A small toy aircraft has a slide switch whose bare lever is too fine for a child's fingertip, and it needs a grip. The lever is 1.3 mm wide and 0.8 mm high, stands 1.3 mm out of the housing's flat tail wall and travels 1.5 mm sideways under a push of about 2 N, with its centre 0.7 mm above a circuit board that runs out beneath it. A charging plug goes in just below, so nothing may stand more than 1 mm beyond the lever's tip; the grip stays on for the toy's life, used dry and indoors, and 100,000 are needed a year.

The grip is a 3.5 mm disc, nearly three times the lever's width, moulded in ABS, which bonds well with cyanoacrylate. A flat 0.55 mm below its centre lets it slide 0.15 mm above the board.

The lever enters a slot 0.95 mm deep in the back. It is 1.4 mm wide, which leaves 0.05 mm each side for glue, is open toward the board, and is formed from the back by a plain blade in the tool. The slot's flank takes the push directly: 2 N / (0.95 × 0.8) = 2.6 MPa, so the glue only has to stop the knob pulling or lifting off.

At 1.5 mm thick, the knob keeps 0.35 mm from the housing wall and ends 0.55 mm beyond the lever's tip, inside the plug's limit. The front edge is rounded at 0.4 mm for the finger, and the sides taper 2° to leave the mould.

The part in CadQuery (millimetres):

```python
"""Switch knob. X points into the craft, from the knob's back."""

import math

import cadquery as cq

PART_ROOM = 0.35  # between the housing's tail wall and the knob's back
HOOD_END = 10.7  # from the craft's centre back to the housing's tail wall
SWITCH_X = -9  # the switch's front face, from the craft's centre
SWITCH = (2.6, 6.7, 1.4)
LEVER = (3, 1.3, 0.8)
KNOB_D = 3.5
KNOB_T = 1.5
KNOB_FLAT = SWITCH[2] / 2 - 0.15  # under its centre, where it runs over the board's tab
KNOB_PLAY = 0.1  # on the lever, for the glue

flat_half = math.sqrt((KNOB_D / 2) ** 2 - KNOB_FLAT**2)

knob = (
    cq.Workplane("YZ")
    .moveTo(flat_half, -KNOB_FLAT)
    .threePointArc((0, KNOB_D / 2), (-flat_half, -KNOB_FLAT))
    .close()
    .extrude(-KNOB_T, taper=2)
    .faces("<X")
    .edges()
    .fillet(0.4)
)

# slot for the lever, open toward the board
slot = (
    cq.Workplane("YZ")
    .center(0, (LEVER[2] + KNOB_PLAY) / 2 - KNOB_D / 4)
    .rect(LEVER[1] + KNOB_PLAY, KNOB_D / 2)
    .extrude(HOOD_END + PART_ROOM + SWITCH_X - LEVER[0])
)

result = knob.cut(slot)
```
